A suspension arm turns on a fixed shaft between a robot's hull and its side plate. This piece fills the space between the arm and the plate, and gives the arm its outer thrust face.

Count from the shaft's shoulder, where its diameter drops from 19.96 to 15.96 mm. The side plate's inner face is 10.4 mm further out, and a bolt in the shaft's end draws plate and shoulder together. On the inboard side runs the flange of a PTFE-lined bush, 30 mm across and 1.5 mm thick, with 0.1 mm of play. An O-ring 30 x 2 lies round that flange and must run on your face to keep the grease in. So it is at three of the four places. At the foremost arm on the robot's left, a loose stainless collar, 38 mm across and bored 20 mm, stands between the arm and your face, with the same 0.1 mm of play and no O-ring.

Side thrust reaches 1.1 kN in a hard turn. It stands in mud and fire water. Four per robot, 240 a year.

This is a spacer that also has to be a bearing face. Its length is the 10.4 mm between shoulder and plate: the bolt clamps it, and the bush keeps its 0.1 mm of play.

The O-ring sets the outside diameter. It reaches 30 + 2 × 2 = 34 mm, so the face has to be flat beyond that. At 38 mm with a 0.5 mm chamfer it is flat to 37 mm. The ring lies in a gap of 1.6 mm and is squeezed a fifth.

Thrust is light: 1.1 kN on the flange's 393 mm² is 2.8 MPa. What matters is that the face stays smooth, since rust would wear both the PTFE and the ring. Stainless 304 needs no plating, which would wear through here. It is turned from 38 mm bright bar, so the outside needs no cut, bored 16 mm to slip over the shaft's end, and parted off.

The part in FreeCAD (millimetres):

```python
"""Pivot sleeve."""

import FreeCAD as App
import Part
from FreeCAD import Vector

LEAD_IN = 0.5
HULL_HALF = 225
TRACK_X = 311
ARM_HUB_END = 42
BUSH_FLANGE = 1.5
PIVOT_D = 38
PIVOT_END = 16
END_PLAY = 0.1
PIVOT_HALF = ARM_HUB_END + BUSH_FLANGE + END_PLAY
PLATE_X = 365
FRAME_W, FRAME_MIDDLE = PLATE_X - HULL_HALF, TRACK_X - HULL_HALF

outside = PIVOT_D
bore = PIVOT_END
length = FRAME_W - FRAME_MIDDLE - PIVOT_HALF

part = Part.makeCylinder(outside / 2, length).cut(Part.makeCylinder(bore / 2, length))
part = part.makeChamfer(LEAD_IN, [e for e in part.Edges if isinstance(e.Curve, Part.Circle)])

result = part
Part.show(result)
```
